The touchscreen of a patient trainer stands on a short post above the machine's head. Design the upright of that post.

Start from the top face of a steel foot block, 30 × 16 and 70 long, to which the upright is joined for good. The screen's tilt axis is level and lies 65 above that face, directly over its middle. There a cross barrel, 32 across and 38 long, is pushed down over the upright's end, in a socket bored to suit. The hinge's M8 bolt runs along the barrel's axis. The barrel must come off again for service, but must not turn or lift while the bolt is in.

On its way up the post passes an opening in the plastic covers, at least 18 × 18, under a loose cap whose hole is made to suit. Someone may push the screen's top edge with 80 N, 187 above the tilt axis. One per machine, 200 a year.

The opening leaves room for a 16 mm round bar with at least 1 to spare all round. A round stem needs only a bored socket in the barrel, so I turn it from S235, which welds well to the foot block.

A push of 80 N acts 187 + 65 = 252 above the foot: 20 N·m. On 402 mm³ that is 50 MPa at the root, the most loaded section, against a yield of 235.

The stem is 74 long and so reaches 9 past the tilt axis. That lets an 8.1 mm cross hole, 65 from the foot, take the hinge bolt with metal above it. The one bolt then serves as hinge pin and as lock: with it in, the barrel can neither lift nor turn, and without it the barrel slides off. The diameter is 15.98 for a sliding fit, and a 1 mm chamfer at the top leads the barrel on.

CAD program (build123d, mm):

```python
"""Post stem."""

from build123d import *

running_play = 0.02
hinge_z = 1103
stem_d = 16
stem_over = 9
post_foot_z = 1030
post_foot = (30, 16)
hinge_bore = 8.1
CUT = Mode.SUBTRACT


def rod(d, z0, z1, on=Plane.XY, mode=Mode.ADD):
    """A round length from z0 to z1 on a plane's axis."""
    with BuildSketch(on.offset(z0)) as round_section:
        Circle(d / 2)
    extrude(round_section.sketch, amount=z1 - z0, mode=mode)


def facing(at, out):
    return Plane(origin=at, z_dir=out)


def lead_in(part, size, *rims):
    """Chamfers the round edges given as (diameter, z)."""
    circles = part.edges().filter_by(GeomType.CIRCLE)
    chamfer([e for e in circles if any(abs(2 * e.radius - d) + (e.arc_center - Vector(0, 0, z)).length < 1e-3 for d, z in rims)], size)


stem_l = hinge_z + stem_over - post_foot_z - post_foot[1] / 2

with BuildPart() as stem:
    rod(stem_d - running_play, 0, stem_l)
    lead_in(stem, 1, (stem_d - running_play, stem_l))
    rod(hinge_bore, -stem_d, stem_d, facing((0, 0, stem_l - stem_over), (0, 1, 0)), CUT)

result = stem.part
```
